- Holds the battery under a toy quadcopter's centre plate. Datum: craft centre, underside of the plate; +y is front, sizes in mm.
- The pouch cell is 20 wide, 32 long and 8.5 thick, with 1.5 rounded edges. It lies centred against the plate and may swell by a tenth. The customer slides it in and out at the rear by hand, past a 0.6 lip on the plate.
- A foam pad, 14 x 8 and 3 thick, sits centrally under the cell and should be squeezed by 30 %, for about 6 N.
- The plate has pilot holes for 1.4 x 6 screws at (±13.4, ±6.5). Other screw heads, 2.7 across, stand at (±15.8, 0).
- Four 3 square arm tubes lie above the plate on the 45° lines, undersides 2.1 up. Tubes and plate have 1.5 holes 16.0 from centre. This part must stop the tubes pulling out.
- A loose connector hangs from 15 down.
- Yearly need: 100,000, for dry indoor use.

The cell must go in without a tool and stay put as it ages, so foam does the work of a latch. The bay is 8.5 + 2.1 = 10.6 mm deep, which squeezes the 3 mm pad by 30 %. A cell swollen to 9.35 mm leaves 1.25 mm, a squeeze of 58 %, and still fits.

It is an ABS injection moulding with 1.2 mm walls, open at the top and rear, so a plain two-plate mould makes it. The bay is 21 mm wide at the top, and its mouth flares by 1.5 mm a side to guide the cell. A 0.8 mm ramp lifts the cell's nose onto the pad and shields the pad's edge. The floor ends 9.5 mm short of the cell's rear, where the side walls also shrink to 2.8 mm, so fingers can grip the cell.

Four 1.3 mm pegs rise 2.7 mm from the flange, through the plate and 0.6 mm into the tubes. The flange is cut away round the two other screw heads.

The model, in FreeCAD:

```python
"""Battery cradle."""

import math
import FreeCAD as App
import Part
from FreeCAD import Vector

ROTOR_SPACING = 86
ROTOR_R = ROTOR_SPACING / math.sqrt(2)
LEAST_DRAFT = 0.6
ROOT_R = 0.4
ARM = 3
ARM_Z = 30
ARM_WALL = 0.6
ARM_LENGTH = 46
LOCK_D = 1.5
PEG_AT = 7
LOCK_IN = ARM_WALL
ARM_STOP = 5.8
SCREW_HEAD_D = 2.7
CLEAR_D = 1.6
RIM_Z = 28.2
CANOPY_BOSS_X = 15.8
PLATE_T = 1.8
FRAME_Z = RIM_Z - PLATE_T
ARM_START = ROTOR_R - ARM_STOP - ARM_LENGTH
CRADLE_SCREW_X, CRADLE_SCREW_Y = 13.4, 6.5
PEG_D, PEG_R = LOCK_D - 0.2, ARM_START + PEG_AT
CELL_W = 20
CELL_L = 32
CELL_T = 8.5
CELL_PLAY = 0.5
CELL_PAD_W, CELL_PAD_L, CELL_PAD_T = 14, 8, 3
CELL_PAD_GAP = 0.7 * CELL_PAD_T  # the foam is squeezed by 30 %, and by 58 % under a cell that has swollen by a tenth
CRADLE_WALL, FLOOR_REAR, FLOOR_FRONT, FLANGE_X, FLANGE_HALF, STOP_H = 1.2, -6.5, 5, 15.6, 12.5, 2.8
BAY_H, BAY_X, BAY_FRONT, BAY_CHAMFER = CELL_T + CELL_PAD_GAP, CELL_W / 2 + CELL_PLAY, CELL_L / 2, 1.8
BAY_MOUTH, FLARE, FLARE_L, RAMP_H = -15, 1.5, 3, 0.8
CRADLE_SCREWS = [(sx * CRADLE_SCREW_X, sy * CRADLE_SCREW_Y) for sx in (1, -1) for sy in (1, -1)]


def prism_across(points, half):
    """A profile of (y, z) points, extruded along x to both sides of the middle."""
    corners = [Vector(-half, y, z) for y, z in points]
    return Part.Face(Part.makePolygon(corners + corners[:1])).extrude(Vector(2 * half, 0, 0))


def bay_outline(wall, rear, depth):
    """The bay's plan at a depth below z = 0, drawn in by the draft."""
    inset = depth * math.tan(math.radians(LEAST_DRAFT))
    half, front, rear = BAY_X + wall - inset, BAY_FRONT + wall - inset, rear + inset
    bend = BAY_MOUTH + FLARE_L - inset * math.tan(math.atan2(FLARE, FLARE_L) / 2)
    flare = FLARE * (bend - rear) / FLARE_L
    r = ROOT_R + wall - inset
    k = r * (1 - math.sqrt(0.5))
    side = [(half + flare, rear), (half, bend), (half, front - r), (half - k, front - k), (half - r, front)]
    a, b, c, m, d = [Vector(x, y, -depth) for x, y in side]
    a2, b2, c2, m2, d2 = [Vector(-x, y, -depth) for x, y in side]
    curves = [
        Part.LineSegment(a, b),
        Part.LineSegment(b, c),
        Part.Arc(c, m, d),
        Part.LineSegment(d, d2),
        Part.Arc(d2, m2, c2),
        Part.LineSegment(c2, b2),
        Part.LineSegment(b2, a2),
        Part.LineSegment(a2, a),
    ]
    return Part.Wire([curve.toShape() for curve in curves])


def bay(wall=0, rear=BAY_MOUTH - 1):
    """The cell's room, down from z = 0, with a flared mouth at the rear and a dished floor; or the same with a wall round it."""
    room = Part.makeLoft([bay_outline(wall, rear, 0), bay_outline(wall, rear, BAY_H + wall)], True, True)
    # both lower corners are cut off at 45 degrees
    reach = BAY_X - BAY_CHAMFER + BAY_H + wall * math.sqrt(2)
    start, end = rear - 1, BAY_FRONT + wall + 1
    corners = [Vector(-reach - 1, start, 1), Vector(0, start, -reach), Vector(reach + 1, start, 1)]
    wedge = Part.Face(Part.makePolygon(corners + corners[:1])).extrude(Vector(0, end - start, 0))
    return room.common(wedge)


def make_cradle():
    """Hangs under the frame, whose underside is z = 0. The cell slides in from the rear up to the front wall, and a foam pad on the floor holds it against the frame.
    Its rear third is bare at both sides and below, for the fingers that draw it out."""
    deep, front, knee = BAY_H + CRADLE_WALL, BAY_FRONT + CRADLE_WALL, BAY_H - BAY_CHAMFER - 0.5
    # the walls rise toward both ends
    walls = prism_across([(BAY_MOUTH - 1, 0), (BAY_MOUTH - 1, -STOP_H), (FLOOR_REAR - 4, -STOP_H), (FLOOR_REAR, -knee), (FLOOR_REAR, -deep),
                          (FLOOR_FRONT, -deep), (FLOOR_FRONT, -knee), (BAY_FRONT - 4, -STOP_H), (front + 1, -STOP_H), (front + 1, 0)], FLANGE_X)
    cradle = bay(CRADLE_WALL, BAY_MOUTH).common(walls)

    flange = Part.makeBox(2 * FLANGE_X, 2 * FLANGE_HALF, CRADLE_WALL, Vector(-FLANGE_X, -FLANGE_HALF, -CRADLE_WALL))
    flange = flange.makeFillet(2, [e for e in flange.Edges if abs(e.Length - CRADLE_WALL) < 1e-6])
    holes = [Part.makeCylinder(SCREW_HEAD_D / 2 + 0.6, CRADLE_WALL + 2, Vector(x, 0, -CRADLE_WALL - 1))
             for x in (CANOPY_BOSS_X, -CANOPY_BOSS_X)]
    holes += [Part.makeCylinder(CLEAR_D / 2, CRADLE_WALL + 2, Vector(x, y, -CRADLE_WALL - 1)) for x, y in CRADLE_SCREWS]
    flange = flange.cut(holes)

    # four pegs pass through the frame into the arms, and lock them
    pegs = []
    for angle in (45, 135, 225, 315):
        a = math.radians(angle)
        pegs.append(Part.makeCone(PEG_D / 2, PEG_D / 2 - 0.05, ARM_Z - ARM / 2 + LOCK_IN - FRAME_Z,
                                  Vector(PEG_R * math.cos(a), PEG_R * math.sin(a), 0)))
    cradle = cradle.fuse(flange).removeSplitter().fuse(pegs).removeSplitter()
    cradle = cradle.cut(bay())

    # a ramp lifts the cell's nose onto the pad, and shields the pad's edge
    ramp = prism_across([(FLOOR_REAR, -BAY_H), (-CELL_PAD_L / 2, -BAY_H), (-CELL_PAD_L / 2, RAMP_H - BAY_H),
                         (-CELL_PAD_L / 2 - 0.6, RAMP_H - BAY_H)], CELL_PAD_W / 2)
    return cradle.fuse(ramp).removeSplitter()


result = make_cradle()
Part.show(result)
```
